This gear turns the crank that makes a desk fan sweep, about eight times a minute, in grease. A nylon pinion with 10 teeth of module 0.6, 20 degrees and a profile shift of +0.4 drives it from 21 mm away with 30 N mm. Measured from the gear's underside, the pinion's teeth reach from -3.5 to +4.3 mm, where a collar begins; when the user stops the sweep they rise by 5.5 mm and must stay in mesh. The gear runs in a zinc housing with an upright bore, 8 mm wide down to -10.2 mm and 7 mm from there to -13.3. Below that a separate crank slips on from -13.5 mm, with a 3.6 mm deep socket, 7 mm round with four flats 5.3 mm apart, and a 2.9 mm screw from below. A link pulls on the crank with 11 N, 22.6 mm under the gear. 40,000 are needed a year.

Sixty teeth at this centre distance need a shift of -0.4 to match the pinion's. They are 4 mm wide: just under the collar, and 2 mm stay in mesh when the pinion is lifted. The tooth force is 30 / 3 = 10 N, which is light for acetal.

Gear and shaft are one moulding, so no joint can slip between them. The shaft touches its bore only on two 3 mm lands, 7.88 and 6.88 mm thick, one at each end. That puts them about 10 mm apart against the link's pull below, which loads the lower one with some 22 N. The step lets each land slide in without scraping through the other's bore.

Inside the rim the web is 1.8 mm thick. The gate sits in the very middle, so the plastic flows out evenly and the teeth run true. Four flats on the foot turn the crank, and a hole up the shaft takes its screw.

The model, in build123d:

```python
"""Crank gear. z from its underside. It runs on two short lands, one at each end of its shaft"""

from math import acos, asin, atan2, cos, degrees, hypot, pi, radians, tan
from build123d import *

DRAFT = 1.0
PILOT_D = 2.3
WORM_MODULE = 0.5
WORM_PITCH_D = 4
WHEEL_TEETH = 50
GEAR_Y = 66
SPUR_MODULE, PINION_TEETH, GEAR_TEETH, PINION_SHIFT, FACE_W = 0.6, 10, 60, 0.4, 4  # contact ratio 1.45, and 1.2 with all play taken up
HELIX = degrees(asin(WORM_MODULE / WORM_PITCH_D))  # lead angle of the worm that drives the pinion's spindle; here it only helps to find the crank's place, and this gear's teeth are straight
WORM_LEAD = pi * WORM_MODULE / cos(radians(HELIX))
WHEEL_PITCH_D = WHEEL_TEETH * WORM_LEAD / pi
SPINDLE_X = (WORM_PITCH_D + WHEEL_PITCH_D) / 2
CRANK_X = SPINDLE_X - SPUR_MODULE * (PINION_TEETH + GEAR_TEETH) / 2
JOURNAL_PLAY = 0.12
GEAR_Z = -13.5
GEAR_SHAFT_D = 7
GEAR_FLATS = 5.2
CRANK_Z = -27
CRANK_SOCKET = 3.6
GEAR_NECK_D, GEAR_LAND = 8, 3
THROW = 12
LINK_L = 61.5
ARM_L = 21
CENTRES = hypot(CRANK_X, GEAR_Y)
ARM_ENDS = [degrees(acos((CENTRES**2 + ARM_L**2 - (LINK_L + s * THROW) ** 2) / (2 * CENTRES * ARM_L))) for s in (-1, 1)]
ARM_ANGLE = degrees(atan2(GEAR_Y, CRANK_X)) + sum(ARM_ENDS) / 2
ARM_PIN = Vector(ARM_L, 0).rotate(Axis.Z, ARM_ANGLE)
REACH = ARM_PIN - Vector(CRANK_X, GEAR_Y)
CRANK_ANGLE = degrees(atan2(REACH.Y, REACH.X) - acos((REACH.length**2 + THROW**2 - LINK_L**2) / (2 * REACH.length * THROW)))
SIDES = (-1, 1)
CUT, KEEP = Mode.SUBTRACT, Mode.INTERSECT


def level(z):
    """The plane z; it looks up."""
    return Plane.XY.offset(z)


def slope(angle):
    return tan(radians(angle))


def circles(plane, d, spots=((0, 0),), bore=0):
    with BuildSketch(plane) as sketch:
        with Locations(*spots):
            Circle(d / 2)
            if bore:
                Circle(bore / 2, mode=CUT)
    return sketch.sketch


def figure(plane, points, r=0, grow=0):
    with BuildSketch(plane) as sketch:
        Polygon(*points, align=None)
        if grow:
            offset(amount=grow, kind=Kind.INTERSECTION)
        if r:
            fillet(sketch.vertices(), r)
    return sketch.sketch


def squared(plane, d, flats):
    """A round with four flats."""
    with BuildSketch(plane) as sketch:
        Circle(d / 2)
        Rectangle(flats, flats, mode=KEEP)
    return sketch.sketch


def teeth(plane, count, module, shift=0.0, backlash=0.1, addendum=1.0, turn=0.0):
    """Involute teeth of 20 degrees; one points along x before the turn."""
    pitch = module * count / 2
    base, tip, root = pitch * cos(radians(20)), pitch + module * (addendum + shift), pitch - module * (1.25 - shift)
    involute = lambda r: tan(a := acos(min(base / r, 1))) - a
    half = lambda r: degrees((module * (pi / 2 + 2 * shift * slope(20)) - backlash) / (2 * pitch) + involute(pitch) - involute(r))
    foot = max(base, root)
    with BuildSketch(plane) as sketch:
        with BuildLine():
            for k in range(count):
                flank = lambda r, side, k=k: Vector(r, 0).rotate(Axis.Z, turn + 360 * k / count + side * half(r))
                for side in SIDES:
                    ThreePointArc(flank(foot, side), flank((foot + tip) / 2, side), flank(tip, side))
                    if root < foot:
                        Line(flank(root, side), flank(foot, side))
                Line(flank(tip, -1), flank(tip, 1))
                Line(flank(root, 1), flank(root, -1, k + 1))
        make_face()
    return sketch.sketch


def drafted(sketch, depth, draft=DRAFT, mode=Mode.ADD):
    """Extrudes a sketch with draft: its walls lean in on the way, or out if the draft is negative."""
    solids = []
    for face in sketch.faces():
        way = face.normal_at() * (1 if depth > 0 else -1)
        solid = Solid.extrude(face, way * abs(depth))
        walls = [f for f in solid.faces() if abs(f.normal_at().dot(way)) < 0.5]
        solids.append(solid.draft(walls, Plane(face.center(), z_dir=way), draft))
    add(solids, mode=mode)


def pilots(plane, spots, depth, d=PILOT_D):
    """Cored holes for thread-forming screws, of that size half way along the screw."""
    drafted(circles(plane, d + 0.1, spots), depth, 0.55, CUT)


def turned(points, mode=Mode.ADD):
    """Revolves a profile of (radius, z) about z."""
    revolve(figure(Plane.XZ, points), Axis.Z, mode=mode)


foot, rim, (upper, lower) = CRANK_Z - GEAR_Z, SPUR_MODULE * (GEAR_TEETH / 2 - 4), [(d - JOURNAL_PLAY) / 2 for d in (GEAR_NECK_D, GEAR_SHAFT_D)]
with BuildPart() as gear:
    extrude(teeth(level(0), GEAR_TEETH, SPUR_MODULE, -PINION_SHIFT, 0.13, turn=(180 / GEAR_TEETH - CRANK_ANGLE) % (360 / GEAR_TEETH)), FACE_W)
    extrude(circles(level(FACE_W), 2 * rim), 1.8 - FACE_W, mode=CUT)
    extrude(circles(level(0), 4), FACE_W)  # takes the gate
    turned([(0, 0), (upper, 0), (upper - 0.03, -GEAR_LAND), (upper - 0.3, -GEAR_LAND - 0.3), (lower, foot + GEAR_LAND), (lower - 0.03, foot), (0, foot)])
    drafted(squared(level(foot), GEAR_SHAFT_D - 0.4, GEAR_FLATS + 0.05), -CRANK_SOCKET, 0.6)
    pilots(level(foot - CRANK_SOCKET), [(0, 0)], CRANK_SOCKET - foot)

result = gear.part
```
